- A twist joint in a robot arm needs an output spindle. It carries everything further down the arm.
- Datum: the face to which the next arm piece is screwed; z runs back into the joint.
- Next piece: M4 screws at x = ±15, y = ±7, and a 4 mm dowel at x = −16; its foot is 41 mm wide.
- Bearings: two, 20 mm bore and 7 mm wide, from z = 12.5 to 19.5 and 28.5 to 35.5, with a loose 9 mm spacer between their inner rings.
- Drive: a servo face at z = 40, with a shaft of 10 mm across flats that reaches 15 mm toward the spindle.
- A 4.5 mm lead passes the flange at x = −12, y = −15.5.
- Loads: 12 N m of torque at peak and about 11 N m of bending.
- 400 a year, indoors.

Everything except the drive socket and one flat is round, so this is a turned part. C45 gives firm threads in a thin flange and a hard-wearing socket.

The flange is 41 mm across, to match the next piece, and 6 mm thick for its M4 threads. Behind it a 23 mm shoulder ends at 12.5 mm, where the first bearing seats. The 20 mm journal runs on to 39 mm, 1 mm short of the servo. A circlip groove at 35.5 mm holds bearings and spacer against the shoulder, so no nut is needed.

The hexagon of 10 mm is broached right through, which is simpler than a blind socket. It engages the servo's shaft over 14 mm.

With the hexagon removed, the journal's modulus is about 725 mm³, so 11 N m of bending gives 15 MPa. The sizes come from bearings and threads, not from strength.

A flat 12.5 mm from the axis lets the lead past the flange with 0.75 mm to spare. It stays clear of the M4 threads at y = −7.

CAD program (FreeCAD, mm):

```python
"""Spindle."""

import FreeCAD as App
import Part
from FreeCAD import Vector
import math

HEX = 10  # across the flats of the servo's shaft
TWIST_SEAM = 197
KNUCKLE_FOOT = 41
FOOT_SCREWS, FOOT_DOWEL = [(u, w) for u in (-15, 15) for w in (-7, 7)], (-16, 0)  # every arm flange
TWIST_SERVO_AT = 97
TWIST_SERVO_L = 60
BLOCK_AT = 163
BLOCK_H = 20
SPINDLE_FLAT = 12.5
LEAD_IN = 0.5
SLIP = 0.01


def polar(r, angle):
    return r * math.cos(math.radians(angle)), r * math.sin(math.radians(angle))


def circle_of(pcd, count, start=45):
    return [polar(pcd / 2, start + k * 360 / count) for k in range(count)]


def face(points):
    return Part.Face(Part.makePolygon(points + points[:1]))


def hexagon(flats, z0, z1):
    corners = circle_of(flats / math.cos(math.pi / 6), 6, 0)
    return face([Vector(x, y, z0) for x, y in corners]).extrude(Vector(0, 0, z1 - z0))


def spin(corners):
    return face([Vector(r, 0, z) for r, z in corners]).revolve(Vector(0, 0, 0), Vector(0, 0, 1), 360)


RIM = 1.5  # flange of a flanged bearing
FOOT_H = 6
SPINDLE_L, SPINDLE_SHOULDER = TWIST_SEAM - TWIST_SERVO_AT - TWIST_SERVO_L - 1, TWIST_SEAM - BLOCK_AT - BLOCK_H - RIM
FOOT_R, COLLAR_R, SHAFT_R = KNUCKLE_FOOT / 2, 23 / 2, (20 - SLIP) / 2
GROOVE_R, GROOVE_Z0, GROOVE_Z1 = 19 / 2, TWIST_SEAM - BLOCK_AT + RIM, TWIST_SEAM - BLOCK_AT + RIM + 1.3  # DIN 471

# turned outside, with a lead-in on every outer corner
spindle = spin([
    (0, 0),
    (FOOT_R - LEAD_IN, 0),
    (FOOT_R, LEAD_IN),
    (FOOT_R, FOOT_H - LEAD_IN),
    (FOOT_R - LEAD_IN, FOOT_H),
    (COLLAR_R, FOOT_H),
    (COLLAR_R, SPINDLE_SHOULDER - LEAD_IN),
    (COLLAR_R - LEAD_IN, SPINDLE_SHOULDER),
    (SHAFT_R, SPINDLE_SHOULDER),
    (SHAFT_R, GROOVE_Z0),
    (GROOVE_R, GROOVE_Z0),
    (GROOVE_R, GROOVE_Z1),
    (SHAFT_R, GROOVE_Z1),
    (SHAFT_R, SPINDLE_L - LEAD_IN),
    (SHAFT_R - LEAD_IN, SPINDLE_L),
    (0, SPINDLE_L),
])

# hexagonal bore with a conical lead-in at both ends
spindle = spindle.cut(hexagon(HEX, 0, SPINDLE_L))
wide, narrow = HEX / 2 + LEAD_IN, HEX / 2 - LEAD_IN
spindle = spindle.cut(Part.makeCone(wide, narrow, 2 * LEAD_IN))
spindle = spindle.cut(Part.makeCone(narrow, wide, 2 * LEAD_IN, Vector(0, 0, SPINDLE_L - 2 * LEAD_IN)))

# flat on the foot
spindle = spindle.cut(Part.makeBox(2 * KNUCKLE_FOOT, KNUCKLE_FOOT - SPINDLE_FLAT, FOOT_H,
                                   Vector(-KNUCKLE_FOOT, -KNUCKLE_FOOT, 0)))

# M4 screws and a 4 mm dowel
for x, y in FOOT_SCREWS + [FOOT_DOWEL]:
    spindle = spindle.cut(Part.makeCylinder(4 / 2, FOOT_H, Vector(x, y, 0)))

result = spindle
Part.show(result)
```
